The steering rack of a driverless vehicle needs a seat between two frame rails.

- The rails run fore and aft with level tops, and their inner sides are 100 mm apart. The rack's middle lies midway between them.
- The rack housing has a flat foot with four M8 bolts on a 70 x 70 mm square.
- Steering pushes the housing sideways with up to 5.1 kN, 27.4 mm above its foot, in either direction.
- Nuts are fitted from below, between the rails.
- Open to road spray and salt.
- 400 a year.

The side force tips the housing with 5.1 kN x 27.4 mm = 140 N m. The rails resist with 1.4 kN at each inner edge, 15 mm outside the bolts, so the plate bends with about 21 N m at a bolt row. Less two holes, 82 mm of 6.35 mm plate carries that at about 38 MPa. S235 is enough.

The plate is 136 mm wide, so it laps 18 mm onto each rail for its welds. It is 100 mm long, which leaves 15 mm from the bolt centres to the edge. Four 9 mm holes give the M8 bolts some play to align the rack. Outline and holes come from one laser cut, with 4 mm corners, and the plate is coated with the frame.

The part in build123d (millimetres):

```python
"""Rack plate."""

from build123d import *

SIDES = (-1, 1)  # the two ways from a middle, along x or y
THICK = 6.35
M8_CLEAR = 9
RACK_PLATE = (136, 100)
RACK_FEET = (70, 70)
UP = (0, 0, 1)


def oblong(length, width):
    return [(-length / 2, -width / 2), (length / 2, -width / 2), (length / 2, width / 2), (-length / 2, width / 2)]


def grid(pitch, x=0.0, y=0.0):
    """Two or four points about a middle."""
    return [(x + u * pitch[0] / 2, y + v * pitch[1] / 2) for u in SIDES for v in (SIDES if pitch[1] else (0,))]


thickness = THICK
outline = oblong(*RACK_PLATE)
holes = [(x, y, M8_CLEAR) for x, y in grid(RACK_FEET)]
corner = 4

with BuildPart() as flat:
    with BuildSketch() as face:
        Polygon(*[point[:2] for point in outline], align=None)
        for x, y, *radius in outline:
            if radius or corner:
                fillet(face.vertices().sort_by_distance((x, y))[0], radius[0] if radius else corner)
        for x, y, d in holes:
            with Locations((x, y)):
                Circle(d / 2, mode=Mode.SUBTRACT)
    extrude(amount=thickness, dir=UP)

result = flat.part
```
